This is the right-hand frame of a short belt conveyor under a hopper. Coordinates start at the drive roller's axis, mid-belt: x right, y to the rear, z up.

- Belt 250 mm wide; rollers 254 long, 32 in diameter.
- Drive bearing housing, outside the frame: spigot 23.85 on the axis, M3 screws at y = ±11, z = 11.
- Tail axle: 12 mm, at y = 387, adjustable by 4 each way.
- Slider bed: 2 mm sheet from y = 22 to 360, flush with the rollers' tops. M6 bolts at x = 144, y = 42, 152 and 262.
- Stand: top at z = -42, from y = 196 to 371, out to x = 168. M6 at x = 150, y = 220 and 347.
- Hung below: motor mount, M6 at x = 150, y = 55 and 78; junction box, M4 at x = 158, y = 102 and 146.
- Tail cover: the inside of its back lies at y = 447.

The full hopper puts 410 N on this frame, spread from y = 60 to 354. Wiped wet; 60 a year.

The frame must hold both rollers in line and carry its half of the hopper out past the stand. I fold it from one 3 mm sheet of 304, so that all the holes come from one laser-cut blank.

Both flanges point outward. The inside is then a flat wall at x = 129, 2 mm clear of the rollers and 4 of the belt, and every bolt head can be reached from outside.

The upper flange lies at z = 14, so the 2 mm bed comes level with the rollers at 16. The lower one, at -42, stands on the stand and runs forward to carry motor mount and junction box. Behind the stand only the web goes on. It has a slot 12.2 mm high, with 8 mm of travel for the axle.

Ahead of the stand, 136 of the 294 mm are loaded: 190 N x 68 mm = 12.9 N m. The web alone, 3 x 56² / 6 = 1568 mm³, sees 8 N/mm². So strength doesn't set the thickness, but 3 mm gives the housing's M3 screws six turns of thread.

The part in build123d (millimetres):

```python
"""Right channel."""

from build123d import *

SIDES = (-1, 1)
CLEAR = {3: 3.4, 4: 4.5, 5: 5.5, 6: 6.6, 8: 9, 10: 11}  # clearance holes by thread
STAND_X = 168
STAND_FRONT = 354
STAND_D = 175
STAND_PITCH, STAND_BOLT_X = 63.5, 150
STAND_Y = STAND_FRONT + STAND_D / 2
HEAD_Y, HEAD_RISE = 158, 42
ROLLER_D = 32
SHAFT_D = 12
CENTRES = 387
SHEET = 2
WEB_X, CHANNEL_T, LEDGE_X, CHANNEL_FRONT, CHANNEL_BACK = 129, 3, 153, -17, 447
BED_FRONT = 22
BED_BACK = 360
BED_Z = ROLLER_D / 2
LEDGE_BOLT_X, LEDGE_BOLT_YS = 144, (42, 152, 262)
STAND_BOLT_YS = [STAND_Y - HEAD_Y + side * STAND_PITCH for side in SIDES]
HOUSING_SCREWS = ((-11, 11), (11, 11))
SPIGOT_HOLE = 24
TAKE_UP = 8
MOUNT_BOLT_YS = (55, 78)
JUNCTION_Y = 124
JUNCTION_FIX = 22
X = Vector(1, 0, 0)
Z = Vector(0, 0, 1)
CUT = Mode.SUBTRACT
ON_END = (Align.CENTER, Align.CENTER, Align.MIN)


def facing(at, way):
    """The place at a point whose z axis looks along way."""
    return Plane(at, z_dir=way).location


def outline(corners):
    """A face through corners (u, v), or (u, v, radius) where they are rounded."""
    with BuildSketch() as face:
        Polygon(*[corner[:2] for corner in corners], align=None)
        for u, v, *radius in corners:
            if radius:
                fillet(face.vertices().sort_by_distance((u, v, 0))[0], radius[0])
    return face.sketch


def folded(line, t):
    """The section of sheet that lies on the left of line, bent to an inside radius of one thickness."""
    points = [Vector(*point) for point in line]
    normals = [Z.cross(b - a).normalized() for a, b in zip(points, points[1:])]
    near, far = [], []
    for point, before, after in zip(points, normals[:1] + normals, normals + normals[-1:]):
        across = point + (before + after) * (t / (1 + before.dot(after)))
        turn = before.cross(after).Z
        radii = ((), ()) if abs(turn) < 1e-6 else ((2 * t,), (t,)) if turn > 0 else ((t,), (2 * t,))
        near.append((point.X, point.Y, *radii[0]))
        far.append((across.X, across.Y, *radii[1]))
    return outline(near + far[::-1])


def drill(places, way, d, depth):
    with Locations(*[facing(at, way) for at in places]):
        Cylinder(d / 2, depth, align=ON_END, mode=CUT)


def channel():
    """The right-hand side frame, with both flanges outward."""
    top, bottom, bend = BED_Z - SHEET, -HEAD_RISE, 2 * CHANNEL_T
    foot_end = STAND_FRONT + STAND_D - HEAD_Y
    web = [(CHANNEL_FRONT, bottom + bend), (foot_end, bottom + bend), (foot_end, bottom + bend + 2), (CHANNEL_BACK, bottom + bend + 2, 2), (CHANNEL_BACK, BED_Z, 2),
           (BED_BACK + 3, BED_Z), (BED_BACK + 3, top - bend - 2), (BED_BACK, top - bend - 2), (BED_BACK, top - bend), (BED_FRONT, top - bend),
           (BED_FRONT, top - bend - 2), (BED_FRONT - 3, top - bend - 2), (BED_FRONT - 3, BED_Z), (CHANNEL_FRONT, BED_Z, 2)]
    with BuildPart() as part:
        extrude(Plane.YZ.offset(WEB_X) * outline(web), CHANNEL_T)
        extrude(Plane.XZ.offset(-BED_BACK) * folded([(LEDGE_X, top), (WEB_X, top), (WEB_X, 0)], CHANNEL_T), BED_BACK - BED_FRONT)
        extrude(Plane.XZ.offset(-foot_end) * folded([(WEB_X, -20), (WEB_X, bottom), (STAND_X, bottom)], CHANNEL_T), foot_end - CHANNEL_FRONT)
        extrude(Plane.XY.offset(bottom) * outline([(STAND_BOLT_X, CHANNEL_FRONT), (STAND_X, CHANNEL_FRONT), (STAND_X, BED_FRONT)]), CHANNEL_T, mode=CUT)
        drill([(LEDGE_BOLT_X, y, top) for y in LEDGE_BOLT_YS], -Z, CLEAR[6], CHANNEL_T)
        drill([(STAND_BOLT_X, y, bottom) for y in STAND_BOLT_YS], Z, CLEAR[6], CHANNEL_T)
        drill([(WEB_X, 0, 0)], X, SPIGOT_HOLE, CHANNEL_T)
        drill([(WEB_X, y, z) for y, z in HOUSING_SCREWS], X, 3, CHANNEL_T)
        with BuildSketch(Plane.YZ.offset(WEB_X)):
            with Locations((CENTRES, 0)):
                SlotCenterToCenter(TAKE_UP, SHAFT_D + 0.2)
        extrude(amount=CHANNEL_T, mode=CUT)
    return part.part


plain = channel()
with BuildPart() as part:
    add(plain)
    drill([(STAND_BOLT_X, y, -HEAD_RISE) for y in MOUNT_BOLT_YS], Z, CLEAR[6], CHANNEL_T)
    drill([(STAND_BOLT_X + 8, JUNCTION_Y + side * JUNCTION_FIX, -HEAD_RISE) for side in SIDES], Z, CLEAR[4], CHANNEL_T)

result = part.part
```
